A small motor sits in a robot's wrist and turns with it. Its two plugs must not work loose, and the thin cores that leave them must turn with the motor instead of twisting at the plugs.

Datum: the socket face, on the wrist's bending axis.
- Power plug: 12 × 20 mm, centred at x = 5. Signal plug: 8 × 14 mm, centred at x = −7. Both are long in y and stand 14 mm high.
- From their middles rise cores of 4.5 mm and 3.5 mm.
- Two M3 threads at x = −1.25, y = ±17.5.
- From 12.5 mm above the face, everything must stay inside a Ø40 bore on the axis, and below 30 mm.
- The cores are fixed with an ordinary cable tie.
- 1,000 a year; no mould.

A bridge over both plugs does the first job and a tongue on top of it the second. Printed PA12 makes both in one piece and insulates.

The bridge's roof is 14.5 mm above the face, so a plug can lift 0.5 mm at most. Between the two cores there are exactly 8 mm free, from x = −5.25 to 2.75. The bridge uses all of them, and so overlaps the power plug by 3.75 mm and the signal plug by 2.25 mm.

The tongue is 4 mm wide and rises to 25 mm. Its head widens to 7 mm, so a tie round tongue and cores cannot slip off.

The feet are 3 mm thick, with Ø3.6 holes for the M3 screws. They reach out to y = ±21.5, but only low down; in the Ø40 bore the bridge is 28 mm long.

The part in CadQuery (millimetres):

```python
"""Lead anchor. It keeps both plugs home, and its tongue turns the cores with the wrist."""

import cadquery as cq

SOCKET_DEPTH = 6
LEAD_PLUG_L = 20
LEAD_PLUGS = [(5, 12, 20), (-7, 8, 14)]  # power and brake; resolver and thermistor: place, width, length
ANCHOR_W, ANCHOR_T, ANCHOR_SCREWS, ANCHOR_TIE_Z = 8, 3, [(-1.25, -17.5), (-1.25, 17.5)], 21

span, roof = LEAD_PLUGS[0][2] / 2 + 1, LEAD_PLUG_L - SOCKET_DEPTH + 0.5
top = roof + ANCHOR_T
half = [(span, roof), (span, 0), (21.5, 0), (21.5, ANCHOR_T), (span + ANCHOR_T, ANCHOR_T), (span + ANCHOR_T, top), (2, top),
        (2, ANCHOR_TIE_Z + 2), (3.5, ANCHOR_TIE_Z + 2), (3.5, ANCHOR_TIE_Z + 4)]

part = (
    cq.Workplane("YZ")
    .workplane(offset=ANCHOR_SCREWS[0][0] - ANCHOR_W / 2)
    .polyline(half + [(-y, z) for y, z in half[::-1]])
    .close()
    .extrude(ANCHOR_W)
)

# shoulders, foot of the tongue, tip of the tongue
part = part.edges("|X").filter(lambda e: abs(e.Center().z - top) < 0.01 and abs(e.Center().y) > span).fillet(3)
part = part.edges("|X").filter(lambda e: abs(e.Center().z - top) < 0.01 and abs(e.Center().y) < 2.01).fillet(1)
part = part.edges("|X and >Z").fillet(1)

screws = cq.Workplane("XY").pushPoints(ANCHOR_SCREWS).circle(3.6 / 2).extrude(ANCHOR_T)

result = part.cut(screws)
```
